- Job: hold two 3 mm equipment decks apart in a robot waiter, and pass the load of its arms and mast down.
- Number: four in each robot, 600 a year.
- Distance between the decks' facing surfaces: 190 mm.
- Lower end: an M8 stud stands 16 mm out of the deck.
- Upper end: an M8 screw comes 18 mm through the deck. Both decks have 9 mm holes there.
- Load on one piece: 450 N of push or 250 N of pull, when a guest rests a hand on the full tray.
- Sideways: 25 N, with both ends held by the decks.
- The fitter must be able to hold it while tightening, with boards and cables close by.
- Dry interior; low mass is welcome.

The direct loads are small: 450 N on some 370 mm2 is little more than 1 MPa. What matters is a firm seat at each end and a way to hold the piece. Hexagon bar gives the fitter flats for a spanner without any milling, so I saw it to length, face both ends to 190 mm and tap them.

The sideways push bends each end by 25 N x 95 mm = 2.4 N m. The seat round the deck's hole has 355 mm2 and a section modulus of 1080 mm3 over the corners, so that is 2.2 MPa at its edge. To keep the joint closed there, the screw needs 2.2 x 355 = 781 N, and 250 N more against the pull: about 1030 N, which an M8 gives easily. With 22 mm across flats, the seat is also at least 6.5 mm wide round the deck's 9 mm hole.

Both ends have 20 mm of full thread, enough for the 16 mm stud and the 18 mm screw, so either end can go up. Aluminium 6061-T6 keeps the mass down, and inside the dry body it stays bare.

CAD program (CadQuery, mm):

```python
"""Short pillar."""

import math

import cadquery as cq

PILLAR_AF = 22
SHORT_PILLAR = 190
PILLAR_THREAD = 20


def turned(*profile):
    """A round piece from its (diameter, z) corners."""
    return (
        cq.Workplane("XZ")
        .polyline([(d / 2, z) for d, z in profile])
        .close()
        .revolve(360, (0, 0, 0), (0, 1, 0))
    )


length = SHORT_PILLAR

core = PILLAR_THREAD + 5
hole = turned((0, 0), (8, 0), (8, PILLAR_THREAD), (6.8, PILLAR_THREAD), (6.8, core), (0, core + 2))

post = (
    cq.Workplane("XY")
    .polygon(6, PILLAR_AF / math.cos(math.pi / 6))
    .extrude(length)
    .cut(hole)
    .cut(hole.mirror("XY", (0, 0, length / 2)))
)

result = post
```
